- Joins two shell panels of a robot's tail from behind, where their seam has no other support. 20 a year.
- Both panels are 6 mm ASA and meet edge to edge along a straight seam that runs front to rear.
- Datum: the seam, and the rear edge of a steel plate that supports it further forward. The panels end 180 mm behind that edge.
- The inboard panel's inner face is flat right up to the seam. The outboard panel's falls outward at 3°, from a line 4 mm inboard of the seam, so at the seam it lies 0.2 mm lower.
- The joint is bonded, with a glue line of 0.15 mm.
- Loads: a hand leaning on the edge, vibration, and heat in the sun.

The strap must follow an inner face that bends by 3° close to the seam. A flat strip would touch on one side and gape on the other, where a 0.15 mm glue line can't fill. So I thermoform it to the face and trim it.

It is ASA, like the panels: it bonds with the same glue and grows with them in the sun, so heat doesn't shear the joint.

The strap is 50 mm wide, which gives each panel 25 mm of bond, against only 6 mm at the butted edges. The strap bends 4 mm inboard of the seam, so under the flat panel's last 4 mm the gap widens from 0.15 to 0.35 mm. Even if the glue misses that strip, this panel keeps 21 mm of bond. The strap starts 12 mm behind the steel plate and is 155 mm long. That ends it 13 mm short of the panels' rear edge, out of sight. At nearly 4 mm it is thinner than the panels, as it only has to keep their edges level.

The part in CadQuery (millimetres):

```python
"""Left deck strap, drawn where it sits on the robot: x to the robot's left, y rearward from the front axle, z up from the ground.

The seam is at x = 490, and the steel plate's rear edge at y = 2573.
"""

import math
import cadquery as cq

SIDES = {1: "left", -1: "right"}
SHELL_WALL = 6
SHELL_DRAFT = 3
GLUE_LINE = 0.15
# y, top, shoulder radius, half width, height of the widest line, flank radius
TAIL_ROWS = [(2040, 1699, 52, 1038, 710, 2200), (2422, 1679, 40, 857, 645, 3200), (2804, 1659, 28, 662, 560, 9000)]
TAIL_FLAT = 486  # the top is flat out to here
SEAM_Z = 1200
DECK_HALF = 490
SEAM_STRAP = (50, 4)
DECK_STRAP = (2585, 2740)


def block(x0, x1, y0, y1, z0, z1):
    return cq.Workplane("XY", origin=(x0, y0, z0)).box(x1 - x0, y1 - y0, z1 - z0, centered=False)


def arch(y, top, shoulder, half, widest, flank, flat, low, in_top, in_side):
    """The shell's section at y: flat top, drafted top, shoulder and flank, set in by the wall."""
    top, half, flank, shoulder = top - in_top, half - in_side, flank - in_side, shoulder - (in_top + in_side) / 2
    fall, centre = math.radians(SHELL_DRAFT), half - flank
    rise = math.asin(((flat - centre) * math.sin(fall) + (top - widest) * math.cos(fall) - shoulder) / (flank - shoulder)) - fall
    foot, crown = math.asin((low - widest) / flank), math.pi / 2 - fall
    sx, sz = centre + (flank - shoulder) * math.cos(rise), widest + (flank - shoulder) * math.sin(rise)
    spots = [(flat, top), *[(sx + shoulder * math.cos(a), sz + shoulder * math.sin(a)) for a in (crown, (crown + rise) / 2)],
             *[(centre + flank * math.cos(a), widest + flank * math.sin(a)) for a in (rise, (rise + foot) / 2, foot)]]
    p, q = ([(s * x, z) for x, z in spots] for s in SIDES)
    return (
        cq.Workplane("XZ", origin=(0, y, 0))
        .moveTo(*q[0])
        .lineTo(*p[0])
        .lineTo(*p[1])
        .threePointArc(p[2], p[3])
        .threePointArc(p[4], p[5])
        .lineTo(*q[5])
        .threePointArc(q[4], q[3])
        .threePointArc(q[2], q[1])
        .close()
        .val()
    )


def hull(wall=0):
    """The solid skin of the tail, or the room inside its wall."""
    rows, flat, low = TAIL_ROWS, TAIL_FLAT, 450
    sections = []
    for k, row in enumerate(rows):
        a, b = rows[max(k - 1, 0)], rows[min(k + 1, len(rows) - 1)]
        sections.append(arch(*row, flat, low - wall, *[wall * math.hypot(1, (b[i] - a[i]) / (b[0] - a[0])) for i in (1, 3)]))
    return cq.Workplane(obj=cq.Solid.makeLoft(sections))


x = DECK_HALF
span = DECK_STRAP

wide, thick = SEAM_STRAP
result = (
    hull(SHELL_WALL + GLUE_LINE)
    .intersect(block(x - wide / 2, x + wide / 2, *span, SEAM_Z, 2000))
    .cut(hull(SHELL_WALL + thick))
)
```
